One rocker in a valve gear needs a pivot that also sets its lash. The post hangs from a 13 mm aluminium plate, in a 6 mm hole. Datum is the plate's underside: the rocker's mid-plane is 20.5 mm below it. The rocker is 8 mm thick with a 6 mm bush, and a DIN 6799 clip for a 4 mm groove holds it on. The hole's centre is 1 mm further out than the rocker's nominal pivot.

The fitter must move the pivot up to 1 mm toward the cam or away from it, and lock it, working above the plate once that is bolted down. A thin M5 nut, 2.5 mm high, does the locking. A motor already overhangs the spot, 6 mm above the plate. The pivot load is 53 N, in dry helium. 600 a year.

Making the post an eccentric gives the adjustment without another part. Shank and journal are 1 mm out of line, so a quarter turn either way shifts the pivot by the 1 mm asked for.

I turn it from 17-4PH bar: shank, body and thread on the bar's axis, then the journal in offset jaws. The journal is 5.97 mm for the bush. The 10 mm body has one shoulder against the plate, where the nut clamps it, and another 0.1 mm above the rocker. The clip closes the lower side with the same play.

The shank fills the hole for 10 mm and stops short of the plate's top, so the nut pulls on the plate and not on the shank. The thread ends 5.3 mm above the plate, 0.7 under the motor. Its last 2.5 mm has two flats, 4 mm apart, that clear the nut, so a small spanner holds the setting while the nut is tightened.

CAD program (build123d, mm):

```python
"""Inlet post. An eccentric: turned by its flats above the motor plate to set the lash, then clamped by its nut. z = 0 is the middle of its rocker."""

from build123d import *

PLAY = 0.05
SNUG = 0.03
RUN_OUT = 2
CASE_TOP = 47
INLET_Z = 26.5
ROCKER_T = 8
POST_D, POST_BODY, POST_SEAT, POST_GROOVE, POST_CLIP_T = 6, 10, 10, 4, 0.7
POST_THROW, POST_THREAD, POST_NECK, POST_END, POST_FLATS = 1, 5, 3.8, 18.3, (4, 2.5)  # a quarter turn either way moves the lash by 0.3
UP = (Align.CENTER, Align.CENTER, Align.MIN)


def disc(d, z0, z1, mode=Mode.ADD):
    with Locations((0, 0, min(z0, z1))):
        Cylinder(d / 2, abs(z1 - z0), align=UP, mode=mode)


def bore(d, z0, z1):
    disc(d, z0, z1, Mode.SUBTRACT)


def block(x, y, z, mode=Mode.ADD):
    with Locations((x[0], y[0], z[0])):
        Box(x[1] - x[0], y[1] - y[0], z[1] - z[0], align=Align.MIN, mode=mode)


def make_ring(inner, outer, length):
    with BuildPart() as p:
        disc(outer, 0, length)
        if inner:
            bore(inner, 0, length)
    return p.part


def groove(inner, outer, z, width):
    with Locations((0, 0, z)):
        add(make_ring(inner, outer, width), mode=Mode.SUBTRACT)


def rims(p, *circles):
    """The round edges at the given diameters and heights."""
    return [e for e in p.edges().filter_by(GeomType.CIRCLE) for d, z in circles
            if abs(2 * e.radius - d) < 0.001 and abs(e.arc_center.Z - z) < 0.001]


POST_CLIP = -ROCKER_T / 2 - 0.1 - POST_CLIP_T
level = INLET_Z

top = CASE_TOP - level
with BuildPart() as p:
    disc(POST_D - SNUG, POST_CLIP - 1.5, top)
    groove(POST_GROOVE, POST_BODY, POST_CLIP, POST_CLIP_T + PLAY)
    with Locations((0, POST_THROW, top)):
        disc(POST_BODY, ROCKER_T / 2 + 0.1 - top, 0)
        disc(POST_D - SNUG, 0, POST_SEAT)
        disc(POST_THREAD, 0, POST_END)
        groove(POST_NECK, POST_BODY, POST_SEAT, RUN_OUT)
    chamfer(rims(p, (POST_D - SNUG, POST_CLIP - 1.5), (POST_THREAD, top + POST_END)), 0.4)
    with Locations((0, POST_THROW, top + POST_END)), PolarLocations(POST_FLATS[0] / 2, 2):
        block((0, POST_D), (-POST_D, POST_D), (-POST_FLATS[1], 0), Mode.SUBTRACT)

result = p.part
```
